Where the power cable enters a servo motor, this piece grips it, presses a gasket down and is part of the earth path.

- Cable: 8 mm, rubber sheath, in a 0.6 mm rubber sleeve, so 9.2 mm outside. It lies along the motor, and its sheath ends 1 mm past the screws. A pull on it must not reach the winding.
- Screws: two M3, 16.5 mm apart across the cable, into the aluminium housing.
- Gasket: 26.5 mm square, 1.5 mm thick, held at 1.2 mm by steel shims round the screws; the clamp rests on these.
- Under one screw head: the earth core's ring terminal. Serrated washers, 6 mm across, lie under both heads. Two more lie under the shims, flush in bare spot faces 0.4 mm deep in the housing.
- Sealant is filled in round the cable's end.
- Room: 14 mm above the housing's face.
- Dust and oil mist.
- 400 a year.

It must spring a little, conduct and take a tight bend, so it is 0.8 mm DC01, laser-cut and formed over a mandrel, with zinc plating against rust.

The arch is 8 mm wide inside and 8.2 mm high. The gasket, free under it, rises 0.3 mm, which leaves about 56 mm² for a sleeved cable of 66 mm². The rubber is squeezed to 85% and grips over 13 mm, from the clamp's edge to the sheath's end, so a pull ends here.

The legs rise straight for 4.2 mm before the round begins. Bends of 0.5 mm inside radius keep the feet flat close to the arch, where the washers need the room. Each foot has a 3.4 mm hole, and the width of 23.5 mm leaves 1.8 mm of metal outside it. Corners are rounded to 2.5 mm.

On its shims the clamp stands 10.2 mm above the housing, within the 14 mm. The feet bear steel on steel, and the washers under the shims bite into the housing's bare aluminium, so the earth current passes from terminal to shims and housing.

The part in FreeCAD (millimetres):

```python
"""Cable clamp. The feet's underside is at z = 0, 1.2 mm above the housing's face; x runs along the cable."""

import FreeCAD as App
import Part
from FreeCAD import Vector
from math import cos, radians

CLEAR = {2.5: 2.9, 3: 3.4, 4: 4.5}
PLATE, PLATE_SCREWS = 24, 16.5
POWER_D = 8
SADDLE_T, SADDLE_W, SADDLE_BEND, SADDLE_R, SADDLE_RISE = 0.8, 23.5, 0.5, 2.5, 4.2


def at(y, z):
    return Vector(-PLATE / 2, y, z)


def skin(radius, bend, z):
    """One side of the bent sheet, from foot to foot over the cable."""
    ease = bend * (1 - cos(radians(45)))
    halves = []
    for side in (-1, 1):
        foot = at(side * (radius + bend), z)
        wall = at(side * radius, z + bend)
        halves.append([
            Part.LineSegment(at(side * SADDLE_W / 2, z), foot).toShape(),
            Part.Arc(foot, at(side * (radius + ease), z + ease), wall).toShape(),
            Part.LineSegment(wall, at(side * radius, SADDLE_RISE)).toShape(),
        ])
    arch = Part.Arc(at(-radius, SADDLE_RISE), at(0, SADDLE_RISE + radius), at(radius, SADDLE_RISE)).toShape()
    return halves[0] + [arch] + halves[1][::-1]


PLATE_SIDES = (PLATE_SCREWS / 2, -PLATE_SCREWS / 2)
PLATE_SPOTS = [(0, side) for side in PLATE_SIDES]

inner = POWER_D / 2
outer = inner + SADDLE_T

ends = [Part.LineSegment(at(y, 0), at(y, SADDLE_T)).toShape() for y in (-SADDLE_W / 2, SADDLE_W / 2)]
under = skin(inner, SADDLE_BEND + SADDLE_T, 0)
over = skin(outer, SADDLE_BEND, SADDLE_T)
across = Part.Wire(under + [ends[1]] + over[::-1] + [ends[0]])
clamp = Part.Face(across).extrude(Vector(PLATE, 0, 0))

corners = [
    e for e in clamp.Edges
    if abs(abs(e.CenterOfMass.x) - PLATE / 2) < 0.01 and abs(abs(e.CenterOfMass.y) - SADDLE_W / 2) < 0.01
]
clamp = clamp.makeFillet(SADDLE_R, corners)

for x, y in PLATE_SPOTS:
    clamp = clamp.cut(Part.makeCylinder(CLEAR[3] / 2, SADDLE_T + 2, Vector(x, y, -1)))

result = clamp
Part.show(result)
```
